Twenty times a year we need a holder for an index plunger that locks a gripper's roll.

The gripper turns about a horizontal axis in front of an aluminium wrist block. The holder goes on the block's flank, a flat face 44 mm from the roll axis and 54 mm high. The plunger must lie parallel to the roll axis, level with it and 64 mm away. It is a bought unit: body M12 × 1.5, threaded for 27 mm, with a 14 mm hexagon behind. Its 6 mm pin comes 7 mm out of the body.

The pin drops into lugs on the gripper, whose faces pass 9 mm in front of the block's front face. It should enter them by 5 mm. A module held off centre loads the roll with 4.9 N m. Everything is wiped with alcohol.

For the pin to enter 5 mm, the plunger's body has to end 2 mm short of the lugs. I set the holder flush with the block's front face and make it 20 mm thick. The 27 mm thread then stands 7 mm out, and the hexagon tightens against the back.

The load is small: 4.9 N m at 64 mm is 77 N, acting 20 mm from the flank. A milled 6061 block carries that easily, and the plunger's thread can be cut straight into it.

Its other sizes come from the fixings. Two M5 screws go into the flank, 21 mm apart, one above and one below the plunger. Their 5.5 mm holes miss its thread by 1.75 mm, and the counterbores for their heads miss it by 1.0 mm, the thinnest wall in the part. The heads are sunk 6 mm, and 34 mm of height leaves 1.75 mm of wall outside their counterbores. The block stands 30 mm out from the flank, 4 mm past the thread. It is anodised.

The model, in OpenSCAD:

```openscad
// Index ear.

$fn = 96;

WRIST_W = 88;
INDEX_R = 64;
INDEX_EAR = [20, 30, 32];
CLEAR = 5.5;        // M5
COUNTERBORE = 9.5;  // M5
BOTH = [-1, 1];
GRIP = 24;          // from under the screw head to the tapped piece
eps = 0.1;

// Clearance hole with its counterbore, along z from under the head.
module clear(grip, sunk) {
    translate([0, 0, -grip - eps])
        cylinder(d = CLEAR, h = grip + 2 * eps);
    cylinder(d = COUNTERBORE, h = sunk + 1);
}

difference() {
    translate([-INDEX_EAR[0], 0, -INDEX_EAR[2] / 2 - 1])
        cube([INDEX_EAR[0], INDEX_EAR[1], INDEX_EAR[2] + 2]);

    // M12 x 1.5
    translate([-INDEX_EAR[0] - eps, INDEX_R - WRIST_W / 2, 0])
        rotate([0, 90, 0])
            cylinder(d = 12, h = INDEX_EAR[0] + 2 * eps);

    // Index ear screws
    for (k = BOTH)
        translate([-INDEX_EAR[0] / 2, GRIP, k * 10.5])
            rotate([-90, 0, 0])
                clear(GRIP, INDEX_EAR[1] - GRIP);
}
```
